- Job: at the driven end of a module with a drum cam, hold the cam in place lengthwise and support four guide rods.
- Datum: the cam's axis, on the face against the body; x across, y up, z outward.
- Body end: M5 threads at (±44, 23) and (±44, −28); 4 mm dowels at (±44, 0) that pass on into the next plate.
- Cam: a 50 mm drum enters 2 mm. Two bearings 12 × 28 × 8, back to back, fill z = 4.5 to 20.5.
- A ring with a 1.5 mm nose clamps their outer rings, held by four M3 on a 36 mm circle.
- Rod ends: 5 mm, at (±15.5, 43) and (±36, 43).
- A 10 mm motor plate bolts on outside with M5 at (±32, ±20); it has a 46.5 mm hole on the axis.
- Tool faces at y = 55 must stay highest.
- Loads: 700 N along the cam if a slider jams; 70 N of belt pull, plus pretension, at z = 38.5.
- 300 a year.

Two 8 mm bearings are longer than any sensible plate here is thick. So the plate is 11 mm, and a round housing stands 10.7 mm out of it, through the motor plate's hole. At 46 mm diameter it leaves 0.25 mm all round, and its 9 mm wall has room for the M3 threads.

The 28.02 mm bore ends on a lip 2 mm thick with a 24 mm opening, which takes the cam's thrust in one direction; the clamped ring takes it in the other. The housing ends 0.3 mm short of the ring's flange, so the nose clamps the bearings and not the housing. Behind the lip a 52 mm recess, 2.5 deep, clears the drum.

Rod seats are reamed 7 mm deep and blind, so the rods have a stop. Body screws are sunk 5.5 mm below the motor plate's seat. The top lies at 52, under the tool faces, and falls away slightly at both ends.

It is milled from 6061-T6 plate, housing and all, which saves a separate bearing block and its alignment.

CAD program (FreeCAD, mm):

```python
"""Drive plate. The face against the body is z = 0."""

import math
import FreeCAD as App
import Part
from FreeCAD import Vector

THREAD_PITCH = {2: 0.4, 3: 0.5, 4: 0.7, 5: 0.8}
CLEARANCE = {2: 2.4, 3: 3.4, 4: 4.5, 5: 5.5}
COUNTERBORE = {2: 4.2, 4: 8, 5: 9.5}
RUN_OUT = 2  # pitches of drilled hole under a thread
POINT_ANGLE = 140
LEAD_IN = 0.3
EDGE = 0.4
SLIP = 0.02  # a hole that a bought pin, rod or ring slides into is this much larger
DOWEL_D = 4
M5_SINK = 5.5


def mirrored(*points):
    """Each point and its twin across the middle."""
    return [(side * x, y) for x, y in points for side in (1, -1)]


WIDTH = 102
BELOW, DECK = 35, 30  # underside and top, from the cam's axis
BODY_CORNER = 1
BOSS = 14
BOSS_X = WIDTH / 2 - BOSS / 2
BODY_SCREWS = mirrored((BOSS_X, DECK - BOSS / 2), (BOSS_X, BOSS / 2 - BELOW))
BODY_DOWELS = mirrored((BOSS_X, 0))
ROD_D = 5
ROD_RISE = 43
ROD_SEAT = 7
ROD_OUTER, ROD_INNER = 36, 15.5
RODS = (ROD_OUTER, ROD_INNER, -ROD_INNER, -ROD_OUTER)  # from +x to -x
PLATE_TOP, PLATE_CHAMFER = 52, 2
FACET_W, FACET_DROP = 7, 1  # the drive plate's top falls away at both ends
DRIVE_T = 11
RECESS_D, RECESS_DEPTH = 52, 2.5  # the drum's ends turn in the plates
BEARING_D = 28
BEARING_W = 8
LIP_T, LIP_D, HOUSING_D = 2, 24, 46
RETAINER_NOSE = 1.5
RETAINER_PCD = 36
RETAINER_THREAD = 6.5
RETAINER_GAP = 0.3  # the flange stays off the housing, so that the nose clamps the outer rings
HOUSING_L = RECESS_DEPTH + LIP_T + 2 * BEARING_W + RETAINER_NOSE - RETAINER_GAP
RETAINER_SCREWS = [(RETAINER_PCD / 2 * math.cos(math.radians(a)), RETAINER_PCD / 2 * math.sin(math.radians(a))) for a in range(45, 360, 90)]
MOTOR_PLATE_SCREWS = mirrored((32, 20), (32, -20))


def turned(*outline):
    """The solid of an outline of (radius, z) points turned about Z."""
    points = [Vector(r, 0, z) for r, z in outline]
    face = Part.Face(Part.makePolygon(points + points[:1]))
    return face.revolve(Vector(0, 0, 0), Vector(0, 0, 1), 360)


def on_face(normal, points):
    """Places for holes that enter a face with this outward normal."""
    turn = App.Rotation(Vector(0, 0, 1), Vector(*normal))
    return [App.Placement(Vector(*point), turn) for point in points]


def on_front(z, points):
    return on_face((0, 0, 1), [(x, y, z) for x, y in points])


def on_back(z, points):
    return on_face((0, 0, -1), [(x, y, z) for x, y in points])


def cut_at(places, shape, tool):
    """The shape with the tool cut away at each place."""
    return shape.cut([tool.transformed(place.toMatrix()) for place in places])


def point_of(d):
    """Length of a drill's point."""
    return d / 2 / math.tan(math.radians(POINT_ANGLE / 2))


def hole(d, *further):
    """The tool for a hole with a chamfered mouth; further: its outline on from there, as (radius, z)."""
    return turned((0, 0), (d / 2 + LEAD_IN, 0), (d / 2, -LEAD_IN), *further)


def blind(d, depth, drill, drilled):
    return hole(d, (d / 2, -depth), (drill / 2, -depth), (drill / 2, -drilled), (0, -drilled - point_of(drill)))


def tap_drill(m, depth):
    """Diameter and depth of the drilled hole for a thread."""
    return m - THREAD_PITCH[m], depth + RUN_OUT * THREAD_PITCH[m]


def ream_drill(d, depth):
    """Diameter and depth of the drilled hole for a reamed one."""
    return round(d - 0.2, 1), depth + 0.6


def tapped(m, depth):
    return blind(m, depth, *tap_drill(m, depth))


def reamed(d, depth):
    return blind(d, depth, *ream_drill(d, depth))


def counterbored(m, sink, thickness):
    return hole(COUNTERBORE[m], (COUNTERBORE[m] / 2, -sink), (CLEARANCE[m] / 2, -sink), (CLEARANCE[m] / 2, -thickness), (0, -thickness))


def plate_outline(faceted=False):
    """Corners of the plate; faceted: its top falls away at both ends."""
    side = WIDTH / 2
    top = [(side - FACET_DROP, PLATE_TOP - FACET_DROP), (side - FACET_W, PLATE_TOP)] if faceted else [(side - PLATE_CHAMFER, PLATE_TOP)]
    half = [(side - BODY_CORNER, -BELOW), (side, BODY_CORNER - BELOW), (side, PLATE_TOP - PLATE_CHAMFER), *top]
    return half + [(-x, y) for x, y in half[::-1]]


def slab(outline, z0, z1):
    """A plate with the edges of both faces broken."""
    points = [Vector(x, y, z0) for x, y in outline]
    plate = Part.Face(Part.makePolygon(points + points[:1])).extrude(Vector(0, 0, z1 - z0))
    edges = [e for e in plate.Edges if min(abs(e.CenterOfMass.z - z0), abs(e.CenterOfMass.z - z1)) < 0.001]
    return plate.makeChamfer(EDGE, edges)


plate = slab(plate_outline(faceted=True), 0, DRIVE_T)
plate = plate.fuse(Part.makeCylinder(HOUSING_D / 2, HOUSING_L)).removeSplitter()
plate = plate.makeChamfer(EDGE, [e for e in plate.Edges if abs(e.CenterOfMass.z - HOUSING_L) < 0.001])

lip = RECESS_DEPTH + LIP_T - HOUSING_L
bore = hole(BEARING_D + SLIP, ((BEARING_D + SLIP) / 2, lip), (LIP_D / 2, lip), (LIP_D / 2, -HOUSING_L), (0, -HOUSING_L))
plate = cut_at(on_front(HOUSING_L, [(0, 0)]), plate, bore)
recess = hole(RECESS_D, (RECESS_D / 2, -RECESS_DEPTH), (0, -RECESS_DEPTH))
plate = cut_at(on_back(0, [(0, 0)]), plate, recess)
plate = cut_at(on_front(HOUSING_L, RETAINER_SCREWS), plate, tapped(3, RETAINER_THREAD))
plate = cut_at(on_front(DRIVE_T, BODY_SCREWS), plate, counterbored(5, M5_SINK, DRIVE_T))
plate = cut_at(on_front(DRIVE_T, MOTOR_PLATE_SCREWS), plate, hole(5, (2.5, -DRIVE_T), (0, -DRIVE_T)))
dowel = hole(DOWEL_D + SLIP, ((DOWEL_D + SLIP) / 2, -DRIVE_T), (0, -DRIVE_T))
plate = cut_at(on_back(0, BODY_DOWELS), plate, dowel)
plate = cut_at(on_back(0, [(x, ROD_RISE) for x in RODS]), plate, reamed(ROD_D + SLIP, ROD_SEAT))

result = plate
Part.show(result)
```
